This is the fixed body of a small air-driven rotary table, 3,000 a year, bolted to a machine by a 42 mm centring bore, M4 bolts on a 36 mm square, or M4 cross bolts 29 mm apart through its sides. Measured along the axis from the front of its square, it carries a 26 × 5 mm bearing standing forward from 0, held by a ring with four M2.5 screws on a 31 mm circle; a stop arm sweeping 23 mm across, back to 13 mm; a 5 mm shaft, sealed by a 5 × 1 mm O-ring and a 10 × 3 mm scraper; and, from 19.5 to 26 mm, the front of a 24 mm vane chamber at 1.05 MPa proof, closed by a 26.5 × 2 mm spigot with a 26.5 × 1 mm O-ring and three M3 screws on a 34 mm circle. One side has two M5 ports, two M4 stop bolts 7.2 mm off the axis at 10.5 mm, each struck with about 490 N, and access to two clamp screws 9 mm apart at 4.5 mm, shut by a rubber cap whose lip, 0.7 mm wide and 1 mm thick, is sunk flush. The chamber's fixed stopper is held by two 2 mm dowels in the chamber's floor, 5.6 mm apart and 8.3 mm from the axis toward that side.

The bolt square and the centring bore lead to a 44 mm square in aluminium 6061. An extruded profile brings the chamfered edges and, on the three mounting faces, a relief band 20 mm wide and 0.5 mm deep, so the body sits on two pads. It is sawn, turned from both ends, then drilled and milled, and anodised.

The bearing's seat is 4.8 mm deep, so a 5 mm outer ring stands 0.2 mm proud and the ring clamps it. The arm's pocket is 24 mm across and 13.5 mm deep, which leaves 0.5 mm all round. The stop bolts' threads run about 12 mm through the wall, three diameters, which suits repeated blows in aluminium. A 14 × 5 mm window over the clamp screws admits a key. The ports narrow to 1.5 mm passages that open into the chamber.

The part in CadQuery (millimetres):

```python
"""Front body.

z = 0 is the front of the square, and z runs forward, so that depths behind it are negative; x points to the side with the ports.
"""

from math import cos, radians, sin, tan
import cadquery as cq

EDGE = 0.3  # lead-ins and broken edges
PLAY = 0.1  # a side, round the rubber cap's lip
PITCH = {2: 0.4, 2.5: 0.45, 3: 0.5, 4: 0.7, 5: 0.8}
TAP_DRILL = {2: 1.6, 2.5: 2.05, 3: 2.5, 4: 3.3, 5: 4.2}
CLEAR = {2.5: 2.7, 3: 3.4, 4: 4.5}
BODY_W, BODY_L, BODY_CHAMFER = 44, 26, 3
HALF = BODY_W / 2
BAND_W, BAND_DEPTH = 20, 0.5
MOUNTING_FACES = (90, 180, 270)
BOSS_D, BOSS_H, BOSS_CHAMFER = 42, 3, 0.5
NECK_D, NECK_Z = 40.5, 7.5
CORNER = 18  # M4 axial mounting holes on a 36 mm square
CORNER_THROUGH = [(CORNER, CORNER), (-CORNER, -CORNER)]
CORNER_TAPPED = [(-CORNER, CORNER), (CORNER, -CORNER)]
CORNER_THREAD, REAR_CORNER_THREAD = 8, 6
CROSS_D, CROSS_OFFSET, CROSS_Z = 4.3, 14.5, -16  # for M4 cross bolts
PIN_D, PIN_DEPTH, PIN_Z = 3, 3, -3.5  # for an ISO 2338 pin of 3 mm
PORT_M, PORT_THREAD, PORT_Y, PORT_Z, PASSAGE_D = 5, 5, 8, -21.5, 1.5  # M5 x 0.8 air ports
PASSAGE_DEPTH = 14
BOLT_M = 4
BOLT_Y = 7.2
BOLT_Z = -10.5
BOLT_THREAD = 19  # runs out in the lever pocket
WINDOW_W, WINDOW_DEPTH = 5, 13  # reaches the clamp screws at mid travel
CAP_LIP = 0.7
CAP_T = 1
MAIN_D = 26
MAIN_W = 5
RECESS_D, RECESS_Z = 37, MAIN_W - 0.2  # the outer ring stands proud of its seat, so that the collar clamps it
COLLAR_M, COLLAR_PCD, COLLAR_THREAD = 2.5, 31, 4.8
POCKET_D, POCKET_Z = 24, -13.5
SCRAPER_D = 10
SCRAPER_H = 3
CHAMBER_D, CHAMBER_L, CHAMBER_CORNER = 24, 13, 2  # the whole chamber, centred on the rear face; its outlines and glands count z from there
CHAMBER_R, FLOOR = CHAMBER_D / 2, CHAMBER_L / 2
MOUTH, MOUTH_L = 0.3, 1.2  # lead-in of the chamber's bore at the split; a crest on the rubber seals of vane and stopper fills it
SHAFT_HOLE = 5.2
GLAND_D = 6.7
GLAND_L = 1.5
GLAND_LEAD = 0.2
SPIGOT_D = 26.5
SPIGOT_L = 2
JOINT_GLAND_D = 29.3
JOINT_GLAND_L = 0.75
DOWEL_D = 2
DOWEL_SEAT = 2.5
DOWELS = [(8.3, 2.8), (8.3, -2.8)]
BODY_M = 3
BODY_PCD = 34
BODY_THREAD = 5.3
CLAMP_Y = 4.5
CLAMP_Z = -4.5
INDEX_ANGLE = 0  # the line on the neck that the turning table's scale is read against, above the stop bolts
TICK_SHORT = 2
TICK_DEPTH = 0.2


def polar(radius, angle):
    return radius * cos(radians(angle)), radius * sin(radians(angle))


def swung(point, angle):
    """A point turned about the axis."""
    c, s = polar(1, angle)
    return point[0] * c - point[1] * s, point[0] * s + point[1] * c


COLLAR_SCREWS = [polar(COLLAR_PCD / 2, a) for a in range(45, 360, 90)]
BODY_SCREW_ANGLES = (60, 180, 300)
BODY_SCREWS = [polar(BODY_PCD / 2, a) for a in BODY_SCREW_ANGLES]
PLAIN_SIDE = [(HALF, BODY_CHAMFER - HALF), (HALF, HALF - BODY_CHAMFER)]
BANDED_SIDE = [PLAIN_SIDE[0], (HALF, -BAND_W / 2 - BAND_DEPTH), (HALF - BAND_DEPTH, -BAND_W / 2),
               (HALF - BAND_DEPTH, BAND_W / 2), (HALF, BAND_W / 2 + BAND_DEPTH), PLAIN_SIDE[1]]
BODY_SECTION = PLAIN_SIDE + [swung(p, a) for a in MOUNTING_FACES for p in BANDED_SIDE]


def journal(d, start, end, lead=EDGE):
    """Outline of an outside diameter, with a chamfer where it starts."""
    return [(d / 2 - lead, start), (d / 2, start + (lead if end > start else -lead)), (d / 2, end)]


def seat(d, start, end, lead=EDGE):
    """Outline of a bore, with a chamfer at its mouth."""
    return [(d / 2 + lead, start), (d / 2, start + (lead if end > start else -lead)), (d / 2, end)]


def chamber_half(way):
    """Outline from the split, down the lead-in and round the corner to a floor."""
    return [(CHAMBER_R + MOUTH, SPIGOT_L), (CHAMBER_R, SPIGOT_L + way * MOUTH_L), (CHAMBER_R, way * (FLOOR - CHAMBER_CORNER)),
            (CHAMBER_R - CHAMBER_CORNER, way * FLOOR, -way * CHAMBER_CORNER)]


FRONT_OUTSIDE = journal(NECK_D, NECK_Z, BOSS_H) + journal(BOSS_D, BOSS_H, 0, BOSS_CHAMFER)
FRONT_INSIDE = seat(RECESS_D, NECK_Z, RECESS_Z) + seat(MAIN_D, RECESS_Z, 0) + [(POCKET_D / 2, 0), (POCKET_D / 2, POCKET_Z)]
SCRAPER_SEAT = seat(SCRAPER_D, POCKET_Z, POCKET_Z - SCRAPER_H)
FRONT_CHAMBER = ([(JOINT_GLAND_D / 2, 0), (JOINT_GLAND_D / 2, JOINT_GLAND_L)]
                 + seat(SPIGOT_D, JOINT_GLAND_L, SPIGOT_L) + chamber_half(1))
FRONT_GLAND = seat(GLAND_D, FLOOR, FLOOR + GLAND_L, GLAND_LEAD)


def turned(outline):
    """The solid inside a turned outline, revolved about z."""
    section = cq.Workplane("XZ").moveTo(*outline[0])
    for x, z, *radius in outline[1:]:
        if radius:
            section = section.radiusArc((x, z), radius[0])
        else:
            section = section.lineTo(x, z)
    return section.close().revolve(360, (0, 0, 0), (0, 1, 0))


def to_axis(outline):
    """The outline of the half section between an outline and the axis."""
    return [(0, outline[0][1]), *outline, (0, outline[-1][1])]


def drill_depth(m, thread):
    """Full-diameter depth of the tap drill under a thread of that depth."""
    return round(thread + 1.7 * PITCH[m], 1)


def point_length(d):
    return d / 2 / tan(radians(59))


def bored(outline):
    """A hole to subtract: its mouth is at z = 0, and it runs toward -z."""
    return turned([(0, 0), *outline])


def blind_hole(d, depth):
    return bored([(d / 2, 0), (d / 2, -depth), (0, -depth - point_length(d))])


def through_hole(d, depth):
    return bored(seat(d, 0, EDGE - depth) + [(d / 2 + EDGE, -depth), (0, -depth)])


def tapped_hole(m, thread, lead=EDGE):
    core, depth = TAP_DRILL[m], drill_depth(m, thread)
    return bored(seat(m, 0, -thread, lead) + [(core / 2, -thread), (core / 2, -depth), (0, -depth - point_length(core))])


REAM_STOCK, REAM_ROOM, SMALL_LEAD = 0.2, 0.6, 0.15


def reamed_hole(d, depth, lead):
    core, drilled = d - REAM_STOCK, depth + REAM_ROOM
    return bored(seat(d, 0, -depth, lead) + [(core / 2, -depth), (core / 2, -drilled), (0, -drilled - point_length(core))])


def from_rear(hole):
    """The hole turned over, so that it runs toward +z."""
    return hole.rotate((0, 0, 0), (1, 0, 0), 180)


def level(z):
    """A workplane square to the axis at that height."""
    return cq.Workplane("XY", origin=(0, 0, z))


def side(angle, distance):
    """A workplane that looks outward at that angle; its y runs along the axis."""
    return cq.Workplane(cq.Plane(origin=cq.Vector(*polar(distance, angle)),
                                 xDir=cq.Vector(*polar(1, angle + 90)),
                                 normal=cq.Vector(*polar(1, angle))))


def holes(workplane, points, hole):
    """Copies of a hole at points on a workplane."""
    return workplane.pushPoints(points).eachpoint(lambda loc: hole.val().moved(loc), True)


# The extruded square, its end edges broken on the mounting pads
body = (
    level(-BODY_L)
    .box(BODY_W, BODY_W, BODY_L, centered=(True, True, False))
    .edges("#Z")
    .chamfer(EDGE)
    .intersect(cq.Workplane("XY").polyline(BODY_SECTION).close().extrude(-BODY_L))
)

# Boss, bearing seat, lever pocket, shaft hole and the chamber's front part
body = (
    body.union(turned(to_axis(FRONT_OUTSIDE)))
    .cut(turned(to_axis(FRONT_INSIDE + SCRAPER_SEAT)))
    .cut(turned(to_axis(FRONT_CHAMBER + FRONT_GLAND)).translate((0, 0, -BODY_L)))
    .cut(cq.Workplane("XY").circle(SHAFT_HOLE / 2).extrude(-BODY_L))
)

# From the front
body = (
    body.cut(holes(level(0), CORNER_THROUGH, through_hole(CLEAR[4], BODY_L)))
    .cut(holes(level(0), CORNER_TAPPED, tapped_hole(4, CORNER_THREAD)))
    .cut(holes(level(RECESS_Z), COLLAR_SCREWS, tapped_hole(COLLAR_M, COLLAR_THREAD, SMALL_LEAD)))
)

# From the rear
body = (
    body.cut(holes(level(-BODY_L), CORNER_TAPPED, from_rear(tapped_hole(4, REAR_CORNER_THREAD))))
    .cut(holes(level(-BODY_L), BODY_SCREWS, from_rear(tapped_hole(BODY_M, BODY_THREAD, SMALL_LEAD))))
    .cut(holes(level(FLOOR - BODY_L), DOWELS, from_rear(reamed_hole(DOWEL_D, DOWEL_SEAT, SMALL_LEAD))))
)

# Mounting faces
for angle in MOUNTING_FACES[:2]:
    body = body.cut(holes(side(angle, HALF), [(CROSS_OFFSET, CROSS_Z), (-CROSS_OFFSET, CROSS_Z)],
                          through_hole(CROSS_D, BODY_W)))
for angle in MOUNTING_FACES:
    body = body.cut(holes(side(angle, HALF - BAND_DEPTH), [(0, PIN_Z)], reamed_hole(PIN_D, PIN_DEPTH, EDGE)))

# Port face
PORTS = [(PORT_Y, PORT_Z), (-PORT_Y, PORT_Z)]
BOLTS = [(BOLT_Y, BOLT_Z), (-BOLT_Y, BOLT_Z)]
body = (
    body.cut(holes(side(0, HALF), PORTS, tapped_hole(PORT_M, PORT_THREAD)))
    .cut(holes(side(0, HALF), PORTS, blind_hole(PASSAGE_D, PASSAGE_DEPTH)))
    .cut(holes(side(0, HALF), BOLTS, tapped_hole(BOLT_M, BOLT_THREAD)))
)


def clamp_slot(distance, width):
    """The outline of a slot over the clamp screws."""
    return side(0, distance).center(0, CLAMP_Z).slot2D(2 * CLAMP_Y + width, width)


body = (
    body.cut(clamp_slot(HALF, WINDOW_W).extrude(-WINDOW_DEPTH))
    .cut(clamp_slot(HALF, WINDOW_W + 2 * (CAP_LIP + PLAY)).extrude(-CAP_T))
    .cut(clamp_slot(HALF - CAP_T, WINDOW_W + 2 * EDGE).extrude(-2 * EDGE, taper=45))
)

# The vee of the engraved line on the neck
tick = (
    cq.Workplane("XY", origin=(NECK_D / 2 - TICK_DEPTH, 0, NECK_Z))
    .polyline([(0, 0), polar(0.5, -30), polar(0.5, 30)])
    .close()
    .extrude(-TICK_SHORT)
    .rotate((0, 0, 0), (0, 0, 1), INDEX_ANGLE)
)

result = body.cut(tick)
```
